Turning a handwheel drives this screw down onto a steriliser's lid. Heights are from its lower tip, with the lid clamped.
- The tip turns on a bronze disc, 22.8 mm across.
- A lock ring with a 22 mm bore sits from 2.7 to 16.7, held by a 6 mm cross pin at 12.2.
- A plate with a 22.2 mm hole sits from 17 to 22. It goes on over the tip and lifts the lid.
- A fixed bronze nut, Tr28x5, spans 52 to 102. The screw must rise 30.3 mm.
- The handwheel's hub has a 17 mm square hole from 129 to 163, topped by a 2.5 mm washer and an M14 dome nut.
- 26 kN of compression at rest; 20 N m by hand.
- Steam and splashes.
- The need is 1,500 a year.

Ring and plate slide on over the tip, so the lower shank has to be slimmer than the thread: 21.96 mm, up to height 23. The Tr28x5 thread runs from there to 126, which keeps the nut engaged through the whole rise.

The weakest section is the cross pin's hole. It leaves about 248 mm² of the shank, so 26 kN gives 105 MPa. Stainless 304 yields at about 205, and it stands the splashes. The nut is bronze, so the two don't seize.

Above the thread the shank is 22 mm, with a square of 16.92 mm milled on it for the wheel. The square's corners stay round at 22 mm. The shoulder under the M14 thread lies at 160, 3 mm below the hub's top, so the washer clamps the hub and not the shoulder. Apart from the square and the cross hole, everything is turned from one bar. The tip has a 2 mm chamfer to lead the ring and plate on.

The part in build123d (millimetres):

```python
"""Lead screw, upright; its lower tip is at z = 96, so take 96 off z for the brief's heights."""

from math import cos, radians, sin, tan
from build123d import *

SCREW_D, LEAD, ROOT_D, GROOVE_TIP, SHANK = 28, 5, 22.5, 1.8, 22  # Tr28x5
TIP_Z, THREAD_LOW, THREAD_HIGH, SQUARE = 96, 119, 222, 17
HUB_LOW = 225
HUB_HIGH = 259
CAP_LOW = 113
RING_T = 14
RING_HOLES = 12
RING_PLAY = 0.3
CROSS_PIN = 6
RING_Z = CAP_LOW - RING_PLAY - RING_T
CUT = Mode.SUBTRACT


def turned(points):
    with BuildPart() as part:
        with BuildSketch(Plane.XZ):
            Polygon(*points, align=None)
        revolve(axis=Axis.Z)
    return part.part


def helical_groove(root, crest, low, turns):
    """One solid a turn of a 30 degree trapezoidal groove."""
    flank = GROOVE_TIP / 2 + abs(crest - root) * tan(radians(15))
    with BuildPart() as turn:
        with BuildSketch(Plane.XZ):
            Polygon((root, -GROOVE_TIP / 2), (crest, -flank), (crest, flank), (root, GROOVE_TIP / 2), align=None)
        sweep(path=Helix(LEAD, LEAD, root, mode=Mode.PRIVATE), is_frenet=True)
    return [Pos(0, 0, low + k * LEAD) * turn.part for k in range(turns)]


def polar(r, angle):
    return r * cos(radians(angle)), r * sin(radians(angle))


def radial(angle, r, z):
    """A place whose z points outward from the screw's axis, with y upward."""
    return Plane((*polar(r, angle), z), x_dir=(*polar(1, angle + 90), 0), z_dir=(*polar(1, angle), 0)).location


GROOVE_START = THREAD_LOW - LEAD
SCREW_TOP, SHANK_FIT, SQUARE_FIT = HUB_HIGH + 17, SHANK - 0.04, SQUARE - 0.08
SCREW = [(SHANK_FIT / 2 - 2, TIP_Z), (SHANK_FIT / 2, TIP_Z + 2), (SHANK_FIT / 2, THREAD_LOW), (SCREW_D / 2, THREAD_LOW + 3), (SCREW_D / 2, THREAD_HIGH - 3),
         (SHANK / 2, THREAD_HIGH), (SHANK / 2, HUB_HIGH - 3), (7, HUB_HIGH - 3), (7, SCREW_TOP - 1.5), (5.5, SCREW_TOP)]  # M14 at the top
PIN_Z, PIN_ANGLE = RING_Z + RING_T - 4.5, 180 / RING_HOLES

with BuildPart() as part:
    add(turned([(0, TIP_Z), *SCREW, (0, SCREW_TOP)]))
    for turn in helical_groove(ROOT_D / 2, SCREW_D / 2 + 0.3, GROOVE_START, 23):
        add(turn, mode=CUT)
    with BuildSketch(Plane.XY.offset(HUB_LOW)):
        Circle(SCREW_D)
        Rectangle(SQUARE_FIT, SQUARE_FIT, mode=CUT)
    extrude(amount=HUB_HIGH - HUB_LOW, mode=CUT)
    with Locations(radial(PIN_ANGLE, 0, PIN_Z)):
        Cylinder(CROSS_PIN / 2, SCREW_D, mode=CUT)

result = part.part
```
